- This ring locks a prosthetic hand in its socket, and frees it when turned 9° either way.
- Datum: wrist axis; depths behind the hand's rear face; 0° toward the little finger.
- Around it: a cage of 30 mm bore with twenty 4 mm balls, every 18° from 0°, at depth 15.5. Locked, they must stand in a 38 mm groove; freed, they must pass a 36.1 mm bore.
- Inside: a turning stem with a 12.6 mm tube. Six M3 cap screws on radius 9.5, at 30°, 90° and so on, go in through the ring; their heads end at depth 16.6 and turn with the stem.
- The stem's 3 mm dog pin, on radius 9, reaches depth 20.5. From 180° it turns about 165° freely, then pushes the ring with 4.2 N m.
- At depth 21.4: five tangential springs, 4 × 11 mm, radius 14, at 60° to 300°; a 2 mm stop pin at 0°.
- Room: depth 13.6 to 24.5.
- Yearly need: 1,000.

Most of the ring is round or cut along the axis, so it is turned from bar and then milled. Stainless 420, hardened, resists the balls that press on it.

At 29.85 mm across it holds the balls to 37.85 mm, inside the 38 mm groove. Twenty flutes lie halfway between the locked places, so 9° either way lets the balls sink to 35.8 mm, under the 36.1 mm bore.

The front is bored to 26 mm, where the screw heads turn. Behind it, six 6 mm scallops let the heads through at assembly. The dog runs in a 4 mm arc that stops short of a full circle and leaves a lug, 1.4 mm at its narrowest. The dog brings 4.2 N m / 9 mm = 467 N and overlaps the lug by 3.5 mm, which makes 95 MPa in shear.

Five windows hold the inner half of each spring's ends; the cage holds the outer half. Their corners are relieved so that the spring ends seat flat. The stop pin's hole is drilled in a jig.

The part in build123d (millimetres):

```python
"""Cam ring."""

import math
from collections import namedtuple
from build123d import *

LEAD_IN = 0.3
STEM_SCREW_R, STEM_SCREW_ANGLES, STEM_SCREW_SEAT = 9.5, range(30, 360, 60), -13.6  # the stem's six M3 cap screws
CAGE_D = 35.8
BALLS, BALL_D, BALL_X = 20, 4, -15.5
CAM_D, CAM_FRONT, CAM_STEP, CAM_BACK, CAM_BORES = 29.85, STEM_SCREW_SEAT - 0.2, -17, -24.4, (26, 16)
CAM_SCALLOP_D = 6  # the stem screws' heads pass here
FLUTE_R, FLUTE_END, CAM_TURN = 15.9, BALL_X - 2.2, 180 / BALLS
DOG_R = 9
DOG_ANGLE = 180
DOG_WAY = 4
DOG_ARC = 162.5
CAM_X = -21.4
CAM_PIN = 2
CAM_SPRING_OD = 4
CAM_SPRING_FITTED = 11
CAM_SPRING_R, CAM_SPRING_ANGLES, CAM_WINDOW_W, CAM_WINDOW_R = 14, range(60, 360, 60), CAM_SPRING_OD + 0.1, 0.75


def polar(r, angle):
    return r * math.cos(math.radians(angle)), r * math.sin(math.radians(angle))


Bore = namedtuple("Bore", "at along d depth tap tap_depth sink reamed", defaults=(0, 0, 0, False))
UP = (Align.CENTER, Align.CENTER, Align.MIN)
POINT = math.tan(math.radians(31))  # height of a drill's point over its radius


def drill(holes):
    for hole in holes:
        with Locations(Plane(hole.at, z_dir=hole.along)):
            Cylinder(hole.d / 2, hole.depth, align=UP, mode=Mode.SUBTRACT)
            with Locations((0, 0, hole.depth)):
                Cone(hole.d / 2, 0, hole.d / 2 * POINT, align=UP, mode=Mode.SUBTRACT)
            if hole.tap:
                Cylinder(hole.tap / 2, hole.tap_depth, align=UP, mode=Mode.SUBTRACT)
            if hole.sink:
                Cone(hole.sink / 2, 0, hole.sink / 2, align=UP, mode=Mode.SUBTRACT)


def turned(profile):
    """A round piece about X, from its (x, diameter) corners."""
    with BuildPart() as piece:
        with BuildSketch():
            Polygon(*[(x, d / 2) for x, d in profile], align=None)
        revolve(axis=Axis.X)
    return piece.part


CAM_WINDOW_FLOOR = CAM_SPRING_R - CAM_SPRING_OD / 2 - 0.05
CAM_WINDOW_EAR = 0.5  # the cutter runs into each corner to this far from both walls, so that the spring's ends seat flat


def spring_windows():
    with BuildPart() as window:
        with BuildSketch(Plane.XZ.offset(-CAM_WINDOW_FLOOR)):
            with Locations((CAM_X, 0)):
                Rectangle(CAM_WINDOW_W, CAM_SPRING_FITTED)
                with GridLocations(CAM_WINDOW_W - 2 * CAM_WINDOW_EAR, CAM_SPRING_FITTED - 2 * CAM_WINDOW_EAR, 2, 2):
                    Circle(CAM_WINDOW_R)
        extrude(amount=CAM_WINDOW_FLOOR - CAGE_D / 2)
    return [Rot(angle, 0, 0) * window.part for angle in CAM_SPRING_ANGLES]


CAM_OUTSIDE = [(CAM_FRONT, CAM_D - 2 * LEAD_IN), (CAM_FRONT - LEAD_IN, CAM_D), (CAM_BACK, CAM_D)]
CAM_INSIDE = [(CAM_FRONT, CAM_BORES[0]), (CAM_STEP, CAM_BORES[0]), (CAM_STEP, CAM_BORES[1]), (CAM_BACK, CAM_BORES[1])]
CAM_HOLES = [Bore((CAM_X, CAM_D / 2, 0), (0, -1, 0), CAM_PIN, 3.3)]

with BuildPart() as ring:
    add(turned(CAM_OUTSIDE + CAM_INSIDE[::-1]))
    with BuildSketch(Plane.YZ.offset(FLUTE_END)):
        with PolarLocations(FLUTE_R, BALLS, CAM_TURN):
            Circle(BALL_D / 2)
    extrude(amount=CAM_FRONT - FLUTE_END, mode=Mode.SUBTRACT)
    with BuildSketch(Plane.YZ.offset(CAM_BACK)):  # leaves the lug that the dog meets
        SlotArc(Edge.make_circle(DOG_R, start_angle=DOG_ANGLE - DOG_ARC, end_angle=DOG_ANGLE + DOG_ARC), DOG_WAY)
        with Locations(*[polar(STEM_SCREW_R, angle) for angle in STEM_SCREW_ANGLES]):
            Circle(CAM_SCALLOP_D / 2)
    extrude(amount=CAM_STEP - CAM_BACK, mode=Mode.SUBTRACT)
    add(spring_windows(), mode=Mode.SUBTRACT)
    drill(CAM_HOLES)

result = ring.part
```
